This shell carries a drone's pusher motor (35 mm across, its front end 16 mm behind the datum) on a 49 mm round plate whose front face is 55 mm behind the datum, with four M2 screws on a 42.6 mm circle and, between them, air slots at the top and both sides; the datum is the motor axis where two M2.5 flank screws cross it. It slides forward onto a collar 46.2 mm wide that reaches 8 mm either side of the datum, while a fixed wall 61 mm ahead has a 5.4 mm hole, 4 mm deep and 0.5 mm above the axis, and the wing's fairing, its upper rear edge rounded to 12 mm, fills everything lower than 6.5 mm above the axis from 8 mm ahead of the datum forward, except for a trough 36 mm wide in the middle, which lies open behind the fixed wall and holds the speed controller. Just ahead of the shell, 71 mm ahead of the datum, the fairing stands 9 mm above the axis. A tray 25 mm wide with the motor's leads slides in below the motor from behind; thrust is 24 N, torque 0.6 N m, motor and speed controller need cooling air, and the yearly need is 300.

It must be a mount, an air duct and a fairing at once. Such a hollow shape needs several cores in a mould, so at 300 a year I print it in PA12 powder, with 1.6 mm walls.

Ahead it is a hood over the fairing, and behind that a full tube 54 mm wide. Inside flats bear on the collar, and the flank screws take the torque with 0.6 / 0.046 = 13 N each. A 5 mm peg on a web enters the fixed wall as the shell slides on, so peg and two countersunk flank screws hold it 61 mm apart.

A scoop on top takes in air through about 230 mm², which leaves through slots and openings round the motor's base. A 1.3 mm shelf keeps the leads off the spinning bell, which passes 1 mm above it. The tray runs in grooves below.

The plate sits in a shallow recess. Its screws meet locknuts in slots, with 3 mm of nylon clamped between, because motor heat could loosen inserts melted into the plastic.

The model, in CadQuery:

```python
"""Drive housing. As it slides onto the collar, its peg enters the fixed wall. A shelf parts the motor's leads from its bell.

x runs to the right, y forward and z up; a station is a distance behind the origin (y = -station). The brief's datum is at x = 0, station 529, z = 101."""

import math

import cadquery as cq

GAP = 0.3  # play to the neighbouring pieces
SKY = 150
TUB_DRAIN_D = 3
SHAFT_Z = 101
COWL = [(458, 22, 70, 113), (490, 26.5, 63, 120.5), (521, 27, 61, 124.5), (585, 27, 74, 128)]  # station, half width, bottom, top
SCOOP, SCOOP_HEIGHT, SCOOP_BLEND = [(458, 26, 122), (512, 14, 122.5)], 17, 5  # station, width, top
COWL_WALL, HOOD_Z, HOOD_CORNER, COWL_FLAT = 1.6, 107.5, 12, 23.2
FLANK_SCREW = (529, 101)
FLANK_SEAT = 25.7
COLLAR_END = 537
TROUGH_FLOOR = 72.5
TUNNEL = (437, 464)
BULKHEAD_T, PEG_D, PEG_Z, PEG_WEB = 4, 5, 101.5, (2, 8, 22)  # the web's thickness, and its length below and above
PHASE_PLUG = (22, 8.4)
PHASE_AT = (546, 76.7)
TRAY_HALF, TRAY_TOP, TRAY_TONGUE, SHELF_T, OUTLET = 12.5, PHASE_AT[1] + PHASE_PLUG[1] / 2, (1.2, 1.5), 1.3, (13, 78.7)  # outlet: width and height of the motor's leads
PLATE_D = 49
PLATE_FROM = 584
PLATE_LENGTH = 10
PLATE_WEB = 3
PLATE_CIRCLE = 42.6
VENT_SLOTS, VENT_SLOT_R, VENT_SLOT_WIDTH, VENT_SLOT_ARC = (0, 90, 180), 20, 6, 42  # round the motor's base
NUT_WALL, NUT_SLOT = 3, (4.2, 2.5)  # the plate's nuts lie in slots of the housing
MOTOR_D = 35
MOTOR_BASE = 11
CLEARANCE = {2: 2.4, 2.5: 2.9, 3: 3.4}  # screw holes


def at(x, station, z):
    return cq.Vector(x, -station, z)


def profile(points):
    return [(-station, z) for station, z in points]


def polar(r, angle):
    return r * math.cos(math.radians(angle)), r * math.sin(math.radians(angle))


def block(x0, x1, front, rear, z0, z1):
    return cq.Solid.makeBox(x1 - x0, rear - front, z1 - z0, at(x0, rear, z0))


def rod(start, way, d, length):
    return cq.Solid.makeCylinder(d / 2, length, start, way)


X, Y, Z = cq.Vector(1, 0, 0), cq.Vector(0, 1, 0), cq.Vector(0, 0, 1)
SIDES = (1, -1)
PEG_ROOT = at(0, TUNNEL[1] + BULKHEAD_T, PEG_Z)
on_shaft = lambda station: at(0, station, SHAFT_Z)
MOTOR_FACE = PLATE_FROM + PLATE_LENGTH - PLATE_WEB
PLATE_NUTS = []  # seat, and the way to the axis
for turn in (45, 135, 225, 315):
    dx, dz = polar(1, turn)
    outward = cq.Vector(dx, 0, dz)
    PLATE_NUTS.append((on_shaft(PLATE_FROM - NUT_WALL) + outward * (PLATE_CIRCLE / 2), outward * -1))


def hood_side():
    """Seen from the side, what the drive housing takes: a hood over the wing's fairing, then the whole tube."""
    front, rear, end = COWL[0][0], COWL[2][0] + GAP, COWL[-1][0] + 9
    return (
        cq.Workplane("YZ")
        .moveTo(-front, SKY)
        .lineTo(-front, HOOD_Z)
        .lineTo(-rear + HOOD_CORNER, HOOD_Z)
        .tangentArcPoint((-rear, HOOD_Z - HOOD_CORNER), relative=False)
        .lineTo(-rear, 0)
        .lineTo(-end, 0)
        .lineTo(-end, SKY)
        .close()
        .extrude(COWL[2][1] + GAP, both=True)
    )


def cowl(wall=0.0):
    """The drive housing's body, or the room that lies `wall` inside it."""
    rings = [
        cq.Wire.makeEllipse((z1 - z0) / 2 - wall + 0.001, half - wall, at(0, s, (z0 + z1) / 2), Y * -1, Z * -1)
        for s, half, z0, z1 in COWL
    ]
    return cq.Solid.makeLoft(rings[:3]).fuse(cq.Solid.makeLoft(rings[2:]))


def drive_drain():
    return rod(at(0, COWL[2][0] + 5, 0), Z, TUB_DRAIN_D, TROUGH_FLOOR + 1)


def tray_section(grow=0.0):
    """The room of the lead tray in the housing's underside, with a tongue along each side."""
    half, front, rear, top = TRAY_HALF + grow, PHASE_AT[0] - grow, PLATE_FROM + 9 * bool(grow), TRAY_TOP + grow
    return block(-half, half, front, rear, 0, top).fuse(
        block(-half - TRAY_TONGUE[0], half + TRAY_TONGUE[0], front, rear, TRAY_TOP - TRAY_TONGUE[1] - grow, top)
    )


def vent_slot(angle):
    inner, outer = VENT_SLOT_R - VENT_SLOT_WIDTH / 2, VENT_SLOT_R + VENT_SLOT_WIDTH / 2
    a0, a1 = angle - VENT_SLOT_ARC / 2, angle + VENT_SLOT_ARC / 2
    return (
        cq.Workplane("XZ", origin=on_shaft(PLATE_FROM).toTuple())
        .moveTo(*polar(outer, a0))
        .threePointArc(polar(outer, angle), polar(outer, a1))
        .tangentArcPoint(polar(inner, a1), relative=False)
        .threePointArc(polar(inner, angle), polar(inner, a0))
        .tangentArcPoint(polar(outer, a0), relative=False)
        .close()
        .extrude(-3)
    )


def scoop(wall=0.0):
    sections = [
        cq.Sketch()
        .rect(width - 2 * wall, SCOOP_HEIGHT - 2 * wall)
        .vertices()
        .fillet(5 - wall)
        .moved(cq.Location((0, top - SCOOP_HEIGHT / 2, station)))
        for station, width, top in SCOOP
    ]
    return cq.Workplane("XZ").placeSketch(*sections).loft(ruled=True)


end, (web, below, above), root = COWL[-1][0], PEG_WEB, GAP - PEG_ROOT.y
shelf, base = TRAY_HALF + TRAY_TONGUE[0] + COWL_WALL, MOTOR_FACE - MOTOR_BASE

# the scoop is blended into the cowl along the line where their skins meet
skins = [cowl().Shells()[0], scoop().val().Shells()[0]]


def on_both_skins(edge):
    middle = cq.Vertex.makeVertex(*edge.positionAt(0.5).toTuple())
    return all(middle.distance(skin) < 0.01 for skin in skins)


body = cq.Workplane(obj=cowl()).union(scoop()).edges().filter(on_both_skins).fillet(SCOOP_BLEND)

room = cq.Workplane(obj=cowl(COWL_WALL)).union(scoop(COWL_WALL))
for side in SIDES:  # flats that bear on the collar
    room = room.cut(block(*sorted((side * COWL_FLAT, side * SKY)), COWL[2][0] - HOOD_CORNER, COLLAR_END + 2, 0, SKY))
room = room.cut(block(-SKY, SKY, PLATE_FROM - 2, end, 0, SKY))
for boss, inward in PLATE_NUTS:
    room = room.cut(rod(boss - inward - Y * NUT_WALL, Y, 8, NUT_WALL + NUT_SLOT[1] + 1.2))
room = room.cut(block(-shelf, shelf, PHASE_AT[0], end, 0, TRAY_TOP + GAP + SHELF_T))

body = body.cut(room).intersect(hood_side())
body = body.cut(tray_section(GAP)).cut(drive_drain())

roof = SCOOP[0][2] - COWL_WALL / 2
peg_web = (
    cq.Workplane("YZ")
    .polyline(profile([(root, PEG_Z), (root + below, PEG_Z), (root + above, roof), (root, roof)]))
    .close()
    .extrude(web / 2, both=True)
)
body = (
    body.union(peg_web)
    .union(rod(at(0, root + below - 1, PEG_Z), Y, PEG_D, below + BULKHEAD_T - 2))
    .union(cq.Solid.makeCone(PEG_D / 2, PEG_D / 2 - 0.6, 1, at(0, root - BULKHEAD_T + 1, PEG_Z), Y))
)

body = (
    body.cut(rod(on_shaft(PLATE_FROM), Y * -1, PLATE_D + GAP, 2))
    .cut(rod(on_shaft(PLATE_FROM), Y, MOTOR_D + 1.6, 3))
    .cut(block(-OUTLET[0] / 2 - 0.5, OUTLET[0] / 2 + 0.5, base - 0.5, PLATE_FROM, OUTLET[1], SHAFT_Z))
)
for angle in VENT_SLOTS:
    body = body.cut(vent_slot(angle))

for seat, inward in PLATE_NUTS:
    nut = (
        cq.Workplane(cq.Plane(seat, inward, Y))
        .polygon(6, NUT_SLOT[0] / math.cos(math.pi / 6))
        .extrude(NUT_SLOT[1])
        .moveTo(NUT_SLOT[0] / 2, 0)
        .rect(NUT_SLOT[0], NUT_SLOT[0])
        .extrude(NUT_SLOT[1])
    )
    body = body.cut(nut).cut(rod(seat - Y * NUT_WALL, Y, CLEARANCE[2], 2 * NUT_WALL + NUT_SLOT[1]))

for side in SIDES:
    seat, way = at(side * FLANK_SEAT, *FLANK_SCREW), X * side
    body = (
        body.cut(rod(seat, way, 2 * 2.8, 4))  # room for the head, out through the skin
        .copyWorkplane(cq.Workplane(cq.Plane(seat, normal=way)))
        .cskHole(CLEARANCE[2.5], 2 * 2.8, 90, 4)
    )

result = body
```
